- Hood on the side of a camera head. It shelters downward-facing sockets, mains among them, and shows green tally lights round both its outer corners.
- Datum: the cover's flat floor behind the hood, on its centre line, at the hood's lower edge; positions are (across, up) in mm.
- Screws come through the cover's 4 mm wall at (±50, 87) and (±81, 40).
- Socket shelf: 22 mm up, reaching 45 mm out and ±97 mm across, with a 5 mm foam rim that the hood must squeeze.
- Light boards: 26 × 58 mm, centred at (±74, 91), front face 15.6 mm out. Each needs two screws, at (66, 75) and (83, 75) on one side and (-65, 75) and (-82, 75) on the other, and three light slits, which a glued-in green light guide fills.
- Two 3 mm status lamps at (-71, 68) and (-71, 81).
- Keep clear of a round dish in the cover, 80 mm radius, centred 191 mm up.
- Reach: 65 mm at most. 200 a year.

Mains sockets behind a plastic wall call for a flame-rated grade, so it is PC-ABS V0 with a 2.5 mm wall. The shape is curved and on show, and 200 a year justify a simple aluminium tool. Paint matches it to the cover.

The hood reaches 54 mm out, which covers the shelf, and tapers upward. Its top is notched round the dish and ends in a horn on each side. The edge follows the cover with a 0.6 mm gap, so the two painted parts don't rub.

Four posts take tapping screws from inside the cover, and none shows. Four more hold the light boards. Three slits, about 3.6 mm high at the front, wrap round each corner.

The lower edge lies in one plane, leaning 3°, and the mould's halves meet there. Inside corners round the notch have a radius of half a wall.

The eight posts are solid at their roots, about 6 mm thick on a 2.5 mm wall, so they leave sink marks in the front face, which is on show. Holes down to the wall would thin the roots, but they take mould pins 2.4 mm thick and up to 43 mm long, which the plastic would bend as it flows in. So the marks are filled: once the hood has cooled right through, each gets a two-part filler for plastics and is sanded flush and primed, and then the hood is painted. That is handwork on eight marks a hood, 1600 a year, and the mould stays simple.

CAD program (CadQuery, mm):

```python
"""Pod: the hood. x points out from the cover, y across and z up. The brief's datum lies at x = 268, y = 0, z = 200."""

import math
import cadquery as cq

TILT_Z = 372.5
SEAM_X = 205
BARREL_R = 117.5
FLANK = [(114, 93), (113, 145), (111, 190), (108.5, 235), (108.5, 275), (111, 320)]  # (half width, z)
COVER_BACK = [(80, 286, 8), (150, 284, 8), (220, 294, 8), (290, 278, 11), (360, 280, 14), (430, 302, 25), (500, 222, 38)]  # control arches: (z, crown x, fall)
COVER_TAPER = ((203, 0), (250, 3), (300, 9.5))  # (x, loss of half width)
DRAFT = 1.5
POD = [(200, 320, 103.5, 102), (252, 311, 102.5, 100.5), (305, 299, 104, 96), (358, 285, 108, 86)]  # (z, front corner x, half width at the root, at the front)
POD_ROOT_X, POD_WALL, POD_NOTCH_Z, POD_NOTCH_R, POD_GAP, POD_HORN = 250, 2.5, 395.5, 86, 0.6, 27
POD_HEM_LEAN = 3  # the mould's halves shut on the plane of the pod's lower edge
SLITS, SLIT_H, SLIT_Y, SLIT_LEAN = ((297, 293), (307, 291), (317, 289)), 3.6, 69, 11  # (z of the inner end, x of the outer end)
SLIT_RUN = (8.5, 27)  # along the pod's side, and along its front
LAMPS = ((268, 309), (281, 306))
LAMP_Y = 71
LAMP_D = 3
SCOOP_X = 268
POD_POSTS = [(50, 287), (-50, 287), (81, 240), (-81, 240)]  # (y, z)
BOARD_T = 1.6
LIGHT_X = 282
LIGHT_Y = 74
LIGHT_Z = 291
LIGHT_HOLES = [(-8, -16), (9, -16)]


def boss(point, d, length, draft=DRAFT):
    """A moulded boss along x, d across at its top and thicker toward its root."""
    root = d / 2 + length * math.tan(math.radians(draft))
    return cq.Solid.makeCone(d / 2, root, length, cq.Vector(*point), cq.Vector(1, 0, 0))


def vault(rows, wall=0):
    """A solid under a flowing roof, which evenly spaced control arches (z, crown, fall) span; with a wall, the room under it."""
    half, arches = 125, []
    for k, (at, crown, fall) in enumerate(rows):
        before, after = rows[max(k - 1, 0)], rows[min(k + 1, len(rows) - 1)]
        crown -= wall * math.hypot(1, (after[1] - before[1]) / (after[0] - before[0]))
        arches.append((crown, fall * (1 + wall / 100) * (half / 100) ** 2))
    n, low, high = len(rows) - 1, rows[0][0], rows[-1][0]

    def roof(u, v):
        """The point at u (0 to 1) up the roof and v (-1 to 1) across it."""
        x = sum(
            math.comb(n, k) * u**k * (1 - u) ** (n - k) * (crown - sag * v**2)
            for k, (crown, sag) in enumerate(arches)
        )
        return cq.Vector(x, half * v, low + u * (high - low))

    points = [[roof(i / 60, j / 15 - 1) for j in range(31)] for i in range(61)]
    face = cq.Face.makeSplineApprox(points, tol=1e-3, minDeg=3, maxDeg=6)
    return cq.Workplane(obj=cq.Solid.extrudeLinear(face, cq.Vector(-200, 0, 0)))


def keyhole(x, inset):
    """The cover's outline at x, seen along x."""
    radius, leave = BARREL_R - inset, math.radians(11)
    flank = [(y - inset, z) for y, z in FLANK] + [(radius * math.cos(leave), TILT_Z - radius * math.sin(leave))]
    return (
        cq.Workplane("YZ", origin=(x, 0, 0))
        .spline(flank, tangents=[(0, 1), (math.sin(leave), math.cos(leave))])
        .threePointArc((0, TILT_Z + radius), (-flank[-1][0], flank[-1][1]))
        .spline([(-y, z) for y, z in reversed(flank)], tangents=[(math.sin(leave), -math.cos(leave)), (0, -1)])
        .close()
        .val()
    )


def cover_dome(wall=0):
    """The cover as a solid, before its dish and the hollow behind the pod are cut."""
    sections = [keyhole(x, wall + taper) for x, taper in COVER_TAPER]
    return (
        cq.Workplane(obj=cq.Solid.makeLoft(sections))
        .intersect(vault(COVER_BACK, wall))
        .edges()
        .filter(lambda e: min(v.X for v in e.Vertices()) > SEAM_X + 2 and e.Center().z > 100)
        .fillet(3 if wall > 0 else 4)
    )


def pod_section(z, x, root, front):
    outline = (
        cq.Workplane("XY", origin=(0, 0, z))
        .moveTo(x, front)
        .lineTo(POD_ROOT_X, root)
        .lineTo(POD_ROOT_X, -root)
        .lineTo(x, -front)
        .threePointArc((x + 2, 0), (x, front))
        .close()
        .val()
    )
    return outline.fillet2D(1.5, [v for v in outline.Vertices() if v.X > POD_ROOT_X + 1])


def pod_notch(x, wall):
    """The outline at x of the notch round the dish, and of the two horns' ends."""
    more = wall + (x - POD[2][1]) * math.tan(math.radians(DRAFT))
    cos, sin = math.cos(math.radians(POD_HORN)), math.sin(math.radians(POD_HORN))
    radius, drop, far, low = POD_NOTCH_R + more, more / cos, 150 * cos, -150 * sin
    reach = math.sqrt(radius**2 - more**2)
    y, z = reach * cos - more * sin, -reach * sin - more * cos  # where the round meets a horn
    return (
        cq.Workplane("YZ", origin=(x, 0, POD_NOTCH_Z))
        .moveTo(far, low - drop)
        .lineTo(far, 100)
        .lineTo(-far, 100)
        .lineTo(-far, low - drop)
        .lineTo(-y, z)
        .threePointArc((0, -radius), (y, z))
        .close()
        .val()
    )


def pod_skin(wall=0):
    """The pod as a solid that reaches into the cover. With a wall, the room in it."""
    sections = [pod_section(z, x - wall, root - wall, front - wall) for z, x, root, front in POD]
    notch = cq.Solid.makeLoft([pod_notch(x, wall) for x in (POD_ROOT_X, POD[0][1])], True)
    return cq.Workplane(obj=cq.Solid.makeLoft(sections)).cut(cq.Workplane(obj=notch))


def slits(side):
    """The three light slits round one edge of the pod."""
    side_run, front_run = SLIT_RUN
    corners = [(side_run - 8, 0), (side_run + 5, 0), (side_run + 5, front_run + 5), (5, front_run + 5), (-5, front_run - 5)]
    middle, outer = side_run - 4, (SLIT_H + 0.4) / 2
    inner = outer - 20 * math.tan(math.radians(DRAFT))
    wedge = (
        cq.Workplane("XZ")
        .polyline([(middle + 10, -outer), (middle + 10, outer), (middle - 10, inner), (middle - 10, -inner)])
        .close()
        .extrude(50, both=True)
    )
    bar = (
        cq.Workplane("XY")
        .polyline([(u, side * v) for u, v in corners])
        .close()
        .extrude(SLIT_H, both=True)
        .intersect(wedge)
        .rotate((0, 0, 0), (1, 0, 0), -side * SLIT_LEAN)
    )
    return [bar.translate((x, side * SLIT_Y, z)) for z, x in SLITS]


def light_screws(side):
    return [(side * LIGHT_Y + y, LIGHT_Z + z) for y, z in LIGHT_HOLES]


lean = math.radians(POD_HEM_LEAN)
POD_HEM = cq.Plane(origin=(POD[0][1] + 1, 0, POD[0][0]), xDir=(0, 1, 0), normal=(math.sin(lean), 0, math.cos(lean)))


def pod_posts():
    """Bosses for the screws of the pod and of its light boards. Their roots leave sink marks in the front, which are filled and sanded flush before painting"""
    posts = []
    for x, points in ((SCOOP_X, POD_POSTS), (LIGHT_X + BOARD_T, light_screws(1) + light_screws(-1))):
        for y, z in points:
            hole = cq.Solid.makeCone(1.2, 1.05, 13, cq.Vector(x, y, z), cq.Vector(1, 0, 0))
            posts.append(boss((x, y, z), 5.4, 60, draft=0.6).cut(hole))
    return cq.Workplane(obj=cq.Compound.makeCompound(posts)).intersect(pod_skin(POD_WALL / 2))


def pod_outside():
    pod = pod_skin()
    for side in (1, -1):
        for slit in slits(side):
            pod = pod.cut(slit)
    for z, x in LAMPS:
        hole = cq.Solid.makeCylinder((LAMP_D + 0.1) / 2, 8, cq.Vector(x + 2, -LAMP_Y, z), cq.Vector(-1, 0, 0))
        pod = pod.cut(cq.Workplane(obj=hole))
    return pod


def pod_room():
    """The hollow of the pod, rounded by half a wall where the notch and the horns meet its front and its sides"""
    return (
        pod_skin(POD_WALL)
        .edges()
        .filter(lambda e: e.Center().x > POD_ROOT_X + 1 and min(v.Z for v in e.Vertices()) > POD[2][0])
        .fillet(POD_WALL / 2)
    )


below_hem = cq.Workplane(POD_HEM).rect(400, 400).extrude(-50)

result = (
    pod_outside()
    .cut(pod_room())
    .cut(cover_dome(-POD_GAP))
    .union(pod_posts())
    .cut(below_hem)
)
```
